- 800 a year, one in each robot. It drives the ball screw nut that lifts the tool shaft.
- Datum: lower face of the nut, z = 0; the pulley hangs below it.
- Nut: centring recess 25 mm across and 2.5 mm deep; six M4 threads on a 31 mm circle, 11 mm deep. A 20 mm shaft passes through.
- Motor: 5,000 rpm, with a 20-tooth HTD 5M pulley. The nut has a 20 mm lead and must lift at 1,100 mm/s.
- Belt: 10 mm wide, running from z = −11.8 to −1.8.
- Peak thrust 750 N, which is about 2.8 N m at the nut.
- A separate 3 mm disc closes the lower side of the belt track. The same six screws pass through it from below.
- Another rotating part lies at z = −17.
- The nut, with this pulley on it, is lowered through the belt's slack loop.

For 1,100 mm/s the nut turns at 3,300 rpm, so the ratio is 1.5 and the pulley has 30 teeth. It measures 46.6 mm over them. The belt pulls with 2.8/0.0239 = 117 N at most.

The toothed face is 11.5 mm long for the 10 mm belt. Above it stands a 1 mm rim, 52 mm across, that keeps the belt off the nut. The lower side has no rim of its own, so the grooves can be milled straight out, and the loose disc closes it. Pulley and disc together end 1.5 mm above the part below.

A spigot 2 mm high centres the pulley in the nut's recess. It bears on the recess wall and not on the screws. The six 4.5 mm holes leave about 3.3 mm of metal below the tooth grooves. A 22 mm bore clears the shaft.

All of this is round about one axis, so I turn it from 6061 bar.

The part in build123d (millimetres):

```python
"""Screw pulley. Here z = 0 is the underside of the teeth; the nut's lower face, the brief's datum, lies at z = 12.5."""

from dataclasses import dataclass
from math import cos, pi, radians, sin, sqrt
from build123d import *

DOWN = (Align.CENTER, Align.CENTER, Align.MAX)
TOP = (0, 0, 1)
BOTTOM = (0, 0, -1)
PITCH = {3: 0.5, 4: 0.7, 5: 0.8, 6: 1, 8: 1.25}  # ISO 262 coarse threads
CLEAR = {3: 3.4, 4: 4.5, 5: 5.5, 6: 6.6, 8: 9}  # ISO 273 clearance holes
LEAD_IN = 0.5
PILOT_PLAY = 0.03


def polar(r, angle, x=0, y=0):
    return (x + r * cos(radians(angle)), y + r * sin(radians(angle)))


def ring(r, count, first=0, x=0):
    """Places on a bolt circle."""
    return [polar(r, first + 360 * k / count, x) for k in range(count)]


@dataclass(frozen=True)
class Holes:
    """A pattern of like holes in one face."""

    out: tuple  # the way out of that face
    level: float  # where the face lies on that axis
    places: list  # the two other coordinates, in the order x, y, z
    d: float
    depth: float
    kind: str = "drilled"  # or "tapped", "reamed"
    through: bool = False
    counterbore: tuple = ()  # diameter, depth
    countersink: float = 0

    def mouths(self, above=0):
        axis = [abs(v) for v in self.out].index(1)
        return [(*p[:axis], self.level + above * self.out[axis], *p[axis:]) for p in self.places]

    def seats(self, above=0):
        """Where screws or pins stand, so far above the face."""
        return [Plane(mouth, z_dir=self.out).location for mouth in self.mouths(above)]

    @property
    def core(self):
        return self.d - PITCH[self.d]

    @property
    def drilled_depth(self):
        return self.depth + (3 * PITCH[self.d] if self.kind == "tapped" and not self.through else 0)


FLANK_ANGLE = 6  # of a belt groove, ISO 13050


@dataclass(frozen=True)
class Pulley:
    """Toothed pulley for an HTD belt."""

    pitch: int
    teeth: int

    @property
    def pitch_r(self):
        return self.pitch * self.teeth / (2 * pi)

    @property
    def r(self):
        return self.pitch_r - {3: 0.38, 5: 0.57}[self.pitch]  # ISO 13050 pitch line offset

    @property
    def groove(self):
        """Root radius, depth and tip radius of the ISO 13050 groove."""
        return {3: (0.91, 1.28, 0.3), 5: (1.62, 2.2, 0.48)}[self.pitch]

    @property
    def flank(self):
        """The +y side of the groove that lies on the x axis: the root's centre, both ends of the flank, the tip's centre and its end on the rim."""
        root_r, depth, tip_r = self.groove
        root = (self.r - depth + root_r, 0)
        foot = polar(root_r, 90 + FLANK_ANGLE, *root)
        aside = root_r + tip_r - root[0] * sin(radians(FLANK_ANGLE))
        head = polar(sqrt((self.r - tip_r) ** 2 - aside**2) - root[0] * cos(radians(FLANK_ANGLE)), FLANK_ANGLE, *foot)
        tip = polar(tip_r, 90 + FLANK_ANGLE, *head)
        return root, foot, head, tip, tuple(v * self.r / (self.r - tip_r) for v in tip)


LIFT_LARGE = Pulley(5, 30)
LIFT_FACE = 11.5
RIM_T = 1
SCREW_PULLEY_BOLTS = ring(15.5, 6)
PULLEY_BORE = 22
SCREW_PULLEY_RIM, SCREW_PULLEY_SPIGOT, SCREW_PULLEY_SPIGOT_H = 52, 25, 2
SCREW_PULLEY_HOLES = Holes(BOTTOM, 0, SCREW_PULLEY_BOLTS, CLEAR[4], LIFT_FACE + RIM_T, through=True)


def add_holes(*patterns):
    """Cuts hole patterns in the part being built. Threads are plain, at their major diameter."""
    for holes in patterns:
        with Locations(*holes.seats()):
            Cylinder(holes.d / 2, holes.depth, align=DOWN, mode=Mode.SUBTRACT)
            if holes.drilled_depth > holes.depth:
                Cylinder(holes.core / 2, holes.drilled_depth, align=DOWN, mode=Mode.SUBTRACT)
            if holes.counterbore:
                Cylinder(holes.counterbore[0] / 2, holes.counterbore[1], align=DOWN, mode=Mode.SUBTRACT)
            if holes.countersink:
                Cone(0, holes.countersink / 2, holes.countersink / 2, align=DOWN, mode=Mode.SUBTRACT)


def add_turned(section, mode=Mode.ADD):
    """Revolves a half section, given as (r, z), about z."""
    with BuildSketch(Plane.XZ, mode=Mode.PRIVATE) as half:
        Polygon(*section, align=None)
    revolve(half.sketch, axis=Axis.Z, mode=mode)


def add_teeth(pulley, z, face):
    """Cuts the belt grooves in a blank of the pulley's outside diameter."""
    _, foot, head, _, rim = pulley.flank
    with BuildSketch(mode=Mode.PRIVATE) as groove:
        with BuildLine():
            ThreePointArc(foot, (pulley.r - pulley.groove[1], 0), (foot[0], -foot[1]))
            for side in (1, -1):
                flank = Line((foot[0], side * foot[1]), (head[0], side * head[1]))
                tip = TangentArc(flank @ 1, (rim[0], side * rim[1]), tangent=flank % 1)
                Polyline(tip @ 1, (pulley.r + 1, side * rim[1]), (pulley.r + 1, 0))
        make_face()
    with BuildSketch(Plane.XY.offset(z), mode=Mode.PRIVATE) as grooves:
        with PolarLocations(0, pulley.teeth):
            add(groove.sketch)
    extrude(grooves.sketch, amount=face, dir=TOP, mode=Mode.SUBTRACT)


def screw_pulley_section():
    rim, spigot, c = LIFT_FACE + RIM_T, (SCREW_PULLEY_SPIGOT - PILOT_PLAY) / 2, LEAD_IN
    top = rim + SCREW_PULLEY_SPIGOT_H
    return [(PULLEY_BORE / 2, 0), (LIFT_LARGE.r, 0), (LIFT_LARGE.r, LIFT_FACE), (SCREW_PULLEY_RIM / 2, LIFT_FACE), (SCREW_PULLEY_RIM / 2, rim),
            (spigot, rim), (spigot, top - c), (spigot - c, top), (PULLEY_BORE / 2, top)]


with BuildPart() as pulley:
    add_turned(screw_pulley_section())
    add_teeth(LIFT_LARGE, 0, LIFT_FACE)
    add_holes(SCREW_PULLEY_HOLES)

result = pulley.part
```
